This is the large gear of the last reduction in a wheelchair gearbox, packed with grease. Its pinion has 17 teeth, module 1.5, 20 degree pressure angle, at 58.5 mm centres.

Measure along the axle from the face of the spacer that your gear rests against. The pinion's teeth run from -1 to 17. A collar on the axle stops the gear at 30, so it must fill 0 to 30 at the bore. The axle is 20 mm, with a 6 mm parallel key, 28 long. The housing leaves a radius of 50 from -1.5 to 18, and only a 44 mm bore beyond that.

Peak torque is 75 N m, in both directions, at up to 92 rpm. We build four of these a year.

Centres of 58.5 mm at module 1.5 make 78 teeth in all, so this gear has 61. Its tip circle is 94.5 mm, which clears the housing by 2.75 mm all round.

The tooth force is 75 / 0.04575 = 1,640 N. With a 16 mm face and a form factor of 0.42 that bends the teeth at about 163 MPa, easy for hardened 42CrMo4. The 16 mm face stays inside the pinion's 18, so small axial errors don't shorten the contact.

Only the hub goes on to 30 mm, at 32 mm diameter, since the housing narrows there. The full length gives the key its seat and clamps between spacer and collar. Six 19 mm holes take weight out of the disc and leave 5.4 mm of rim under the tooth roots, more than one and a half tooth heights.

The blank is turned and drilled, the keyway broached and the teeth hobbed, thinned by 0.1 mm for backlash. After hardening, the bore is ground.

The part in CadQuery (millimetres):

```python
"""Output gear. The face that rests against the spacer, 0 in the brief, is at z = -34 here; z runs toward the collar."""

import math
import cadquery as cq

SPUR_MODULE = 1.5
GEAR_TEETH = 61
BACKLASH = 0.1
GEAR_Z = -34
GEAR_W = 16
GEAR_HUB = -4
AXLE_D = 20
KEY_W, KEY_DEPTH = 6, 2.8  # DIN 6885


def polar(r, a):
    return (r * math.cos(a), r * math.sin(a))


def involute(module, count, z):
    """The section of a gear with 20 degree teeth, one of them on +X."""
    pitch, pressure = module * count / 2, math.radians(20)
    base, tip, root = pitch * math.cos(pressure), pitch + module, pitch - 1.25 * module
    inv = lambda a: math.tan(a) - a
    flank = lambda r: (math.pi * module / 2 - BACKLASH) / 2 / pitch + inv(pressure) - inv(math.acos(base / r))
    radii = [root + (tip - root) * k / 5 for k in range(6)]
    step = 2 * math.pi / count
    sketch = cq.Workplane("XY", origin=(0, 0, z))
    for k in range(count):
        a = k * step
        sketch = (
            sketch.spline([polar(r, a - flank(r)) for r in radii])
            .threePointArc(polar(tip, a), polar(tip, a + flank(tip)))
            .spline([polar(r, a + flank(r)) for r in reversed(radii)])
            .threePointArc(polar(root, a + step / 2), polar(root, a + step - flank(root)))
        )
    return sketch.close()


gear = involute(SPUR_MODULE, GEAR_TEETH, GEAR_Z).extrude(GEAR_W)

# hub
gear = (
    gear.faces(">Z").workplane()
    .circle(16).extrude(GEAR_HUB - GEAR_Z - GEAR_W)
    .edges(cq.selectors.NearestToPointSelector((0, 0, GEAR_Z + GEAR_W))).fillet(2)
)

# bore
gear = (
    gear.faces(">Z").workplane().hole(AXLE_D)
    .faces(">Z").edges().chamfer(0.5)
    .edges(cq.selectors.NearestToPointSelector((0, 0, GEAR_Z))).chamfer(0.5)
)

# keyway and lightening holes
key_top = AXLE_D / 2 + KEY_DEPTH
result = (
    gear.faces(">Z").workplane(origin=(0, 0, 0))
    .moveTo(key_top / 2, 0).rect(key_top, KEY_W).cutThruAll()
    .faces(">Z").workplane(origin=(0, 0, 0))
    .polarArray(58 / 2, 30, 360, 6).hole(19)
)
```
